A telescopic arm has three stages; this is the moving middle one, which travels 380 mm either way. Datum: middle of its length, z = 0 at the lower slide's axis.

- Back: slide 690 x 22 mm at z = 0, M4 threads every 80 mm from x = -320.
- Front: a like slide at z = 65, M4 threads every 80 mm from x = -280.
- Front, below: a plastic rack with M4 screws at z = -2, every 80 mm from x = -280, and 5 mm dowels at x = ±220. Push up to 525 N.
- Two belt idlers, 14 mm high, 20 mm over the flanges, on 5 mm upright pins: x = -335, z = 40 and x = 335, z = 22. Each is pulled toward the middle by up to 600 N.
- M5 stop pins on the back: x = -300, z = 57 and x = 300, z = 69.
- A 6 x 3 mm magnet on the back at z = 31, x = 0.
- A cable sheave on the top edge, z = 76.5, x = 312, M4.
- Low moving mass. 300 a year.

Slides, rack and stop pins all sit on two parallel faces, so I laser-cut a plate from 7.94 mm 6061 and drill its faces on the mill and its edges in a jig. The thickness leaves 1.5 mm on each side of a 5 mm idler pin that runs inside the plate.

The body is 658 x 84.5 mm. At each idler a fork reaches out to x = 343, with a gap of 14.5 mm. It holds the pin at both ends, so the pin is not a cantilever: 600 N on two lengths of 7.75 mm gives 8 MPa of pressure. The fork's back is 1.5 mm clear of the flanges.

The slide screws are countersunk, from the back for the upper slide and from the front for the lower. The lower slide's screws and the rack's alternate every 40 mm, so they share nearly one line. Four slots of 100 x 30 mm take out 0.24 kg. The magnet sits flush in a pocket.

The part in FreeCAD (millimetres):

```python
"""Control middle plate.

The lower slide's axis, z = 0 in the brief, lies at z = 107 here; the back faces +y.
"""

import FreeCAD as App
import Part
from FreeCAD import Vector

Y = Vector(0, 1, 0)
Z = Vector(0, 0, 1)
SIDES = (1, -1)
SLIDE_PITCH = 80
SLIDE_Z = 172
LOW_SLIDE_Z = 107
SLIDER_X = [SLIDE_PITCH * k for k in range(-4, 5)]
CHANNEL_X = [x + SLIDE_PITCH / 2 for x in SLIDER_X[:-1]]
MIDDLE_T, MIDDLE_Z, MIDDLE_END = 7.94, (99, 183.5), 329
DOUBLERS = [(1, 147, 228), (-1, 129, 183)]
IDLER_X, IDLER_H, IDLER_PIN_L = 335, 14, 30
FORK_X, FORK_W = (323.5, 343), IDLER_H + 0.5  # each idler's pin is held at both ends, in a fork whose back clears the flanges by 1.5
BUFFERS = [(1, 164), (-1, 176)]
DOG_X = 300
BUFFER_STUD = (5, 7)
HOME_Z = 138
SHEAVE_X = 312
RACK_SCREW_Z = 105
RACK_DOWEL_X = 220
PITCH = {2: 0.4, 3: 0.5, 4: 0.7, 5: 0.8, 6: 1, 8: 1.25}
TAP_DRILL = {2: 1.6, 3: 2.5, 4: 3.3, 5: 4.2, 6: 5, 8: 6.8}
CLEAR = {2: 2.4, 3: 3.4, 4: 4.5, 5: 5.5, 6: 6.6, 8: 9}
DOWEL_D = 5
DOWEL_PRESS = DOWEL_D - 0.02


def end_outline(side, z):
    """One end of the plate with its fork, from the bottom up."""
    back, tip = FORK_X
    half = [
        (MIDDLE_END, low),
        (MIDDLE_END, z - IDLER_PIN_L / 2),
        (tip, z - IDLER_PIN_L / 2),
        (tip, z - FORK_W / 2),
        (back, z - FORK_W / 2),
        (back, z + FORK_W / 2),
        (tip, z + FORK_W / 2),
        (tip, z + IDLER_PIN_L / 2),
        (MIDDLE_END, z + IDLER_PIN_L / 2),
        (MIDDLE_END, high),
    ]
    return [Vector(side * x, -face, h) for x, h in half]


def slot(x, z, length, width):
    """A round-ended slot through the plate, along x."""
    r = width / 2
    c = length / 2 - r
    a, b = Vector(x - c, -face, z - r), Vector(x + c, -face, z - r)
    d, e = Vector(x + c, -face, z + r), Vector(x - c, -face, z + r)
    wire = Part.Wire([
        Part.LineSegment(a, b).toShape(),
        Part.Arc(b, Vector(x + c + r, -face, z), d).toShape(),
        Part.LineSegment(d, e).toShape(),
        Part.Arc(e, Vector(x - c - r, -face, z), a).toShape(),
    ])
    return Part.Face(wire).extrude(Y * MIDDLE_T)


def holes(places, way, d, depth):
    """Cutters for holes that open towards way."""
    return [Part.makeCylinder(d / 2, depth, Vector(*p), way * -1) for p in places]


def tapped(places, way, d, depth, through=False):
    tools = holes(places, way, d, depth)
    if not through:
        tools += holes(places, way, TAP_DRILL[d], depth + 2 * PITCH[d])
    return tools


def countersunk(places, way, d, depth):
    """For ISO 10642 heads."""
    heads = [
        Part.makeCone(1.12 * d, CLEAR[d] / 2, 1.12 * d - CLEAR[d] / 2, Vector(*p), way * -1)
        for p in places
    ]
    return holes(places, way, CLEAR[d], depth) + heads


hand = 1

low, high, face = *MIDDLE_Z, MIDDLE_T / 2
forks = [(-hand * side, z) for side, z, _ in DOUBLERS]

left, right = [end_outline(s, z) for s, z in forks]
points = right + left[::-1]
plate = Part.Face(Part.makePolygon(points + points[:1])).extrude(Y * MIDDLE_T)

cutters = [slot(s * x, HOME_Z + 2, 100, 30) for s in SIDES for x in (85, 215)]
cutters += countersunk([(x, face, SLIDE_Z) for x in CHANNEL_X], Y, 4, MIDDLE_T)
cutters += countersunk([(x, -face, LOW_SLIDE_Z) for x in SLIDER_X], Y * -1, 4, MIDDLE_T)
cutters += tapped([(x, face, RACK_SCREW_Z) for x in CHANNEL_X], Y, 4, MIDDLE_T, through=True)
cutters += holes([(s * RACK_DOWEL_X, face, RACK_SCREW_Z) for s in SIDES], Y, DOWEL_PRESS, MIDDLE_T)
cutters += tapped([(-s * DOG_X, face, z) for s, z in BUFFERS], Y, BUFFER_STUD[0], MIDDLE_T, through=True)
cutters += holes([(s * IDLER_X, 0, z + IDLER_PIN_L / 2) for s, z in forks], Z, DOWEL_PRESS, IDLER_PIN_L)
cutters += tapped([(SHEAVE_X, 0, high)], Z, 4, 9)
cutters += holes([(0, face, HOME_Z)], Y, 6.1, 3)  # for the home magnet

for cutter in cutters:
    plate = plate.cut(cutter)

result = plate.removeSplitter()
Part.show(result)
```
